The shaft of a floating sweeper roller passes through a curved slot in the chamber's end plate. Grit comes out of that slot and gets into the drive belt. We need something on the moving arm that keeps the slot covered.

From the arm's pivot, the shaft rests 105 back and 55 down. The slot is 24 wide and follows the shaft from 11° below that position to 14° above. Plate and arm face each other 6.5 apart. The roller lies on the floor by its own weight, so the cover mustn't hold it up. At assembly the shaft, a 16 mm square bar, is pushed lengthwise through arm and cover; a sealed bearing, fitted after it, closes the arm's bore round it. With the arm at its lowest, nothing may hang more than 120 below the pivot. There are two per machine, 400 a year.

Felt suits a gap like this: it catches grit, slides without lubrication and doesn't grip the plate. It is 6 mm thick and glued to the arm. That leaves 0.5 to the plate, so the roller still follows the floor.

The shape is an arc on the same 118.5 radius as the slot, die-cut from sheet. At 44 wide it overlaps the slot by 10 on each side. The 23 mm hole just passes the square bar, which measures 22.6 across its corners. Beside each flat it leaves 3.5 open, but that leads only to the sealed bearing.

The arc reaches 25° above the shaft but only 16° below. A longer tail would break the 120 limit when the arm is down. The price is at the other end of the float: above about 10° of lift, a crescent up to 9 mm long opens at the slot's lower end. The roller is that high only while it crosses an obstacle, so I accept it.

The part in FreeCAD (millimetres):

```python
"""Roller seal. Glued to the arm, it slides over the end plate's slot and keeps the grit from belt and floor.

In side view it is drawn where it sits in the machine with the arm at rest: y runs back, z up from the floor, and the arm's pivot is at y 22, z 135.
Its thickness is drawn from x = 0, not at its place across the machine.
"""

import FreeCAD as App
import Part
from FreeCAD import Vector

ROLLER = Vector(0, 127, 80)
ROLLER_PIVOT = Vector(0, 22, 135)
FLOAT_SLOT = 24


def turned(point, angle):
    """A point, turned about the roller arms' pivot."""
    return ROLLER_PIVOT + App.Rotation(Vector(1, 0, 0), angle).multVec(point - ROLLER_PIVOT)


def float_arc(point, start, end):
    """The way that a point takes about the roller arms' pivot."""
    return Part.Arc(*[turned(point, a) for a in (start, (start + end) / 2, end)]).toShape()


FELT, FELT_W, FELT_ARC = 6, 44, (-16, 25)  # the seals that cover the float slots

start, end = FELT_ARC
across = (ROLLER - ROLLER_PIVOT).normalize() * (FELT_W / 2)
along = Vector(1, 0, 0).cross(across)
outer, inner = ROLLER + across, ROLLER - across

outline = Part.Wire([
    float_arc(outer, start, end),
    Part.Arc(turned(outer, end), turned(ROLLER + along, end), turned(inner, end)).toShape(),
    float_arc(inner, end, start),
    Part.Arc(turned(inner, start), turned(ROLLER - along, start), turned(outer, start)).toShape(),
])
seal = Part.Face(outline).extrude(Vector(FELT, 0, 0))
seal = seal.cut(Part.makeCylinder((FLOAT_SLOT - 1) / 2, FELT, ROLLER, Vector(1, 0, 0)))

result = seal
Part.show(result)
```
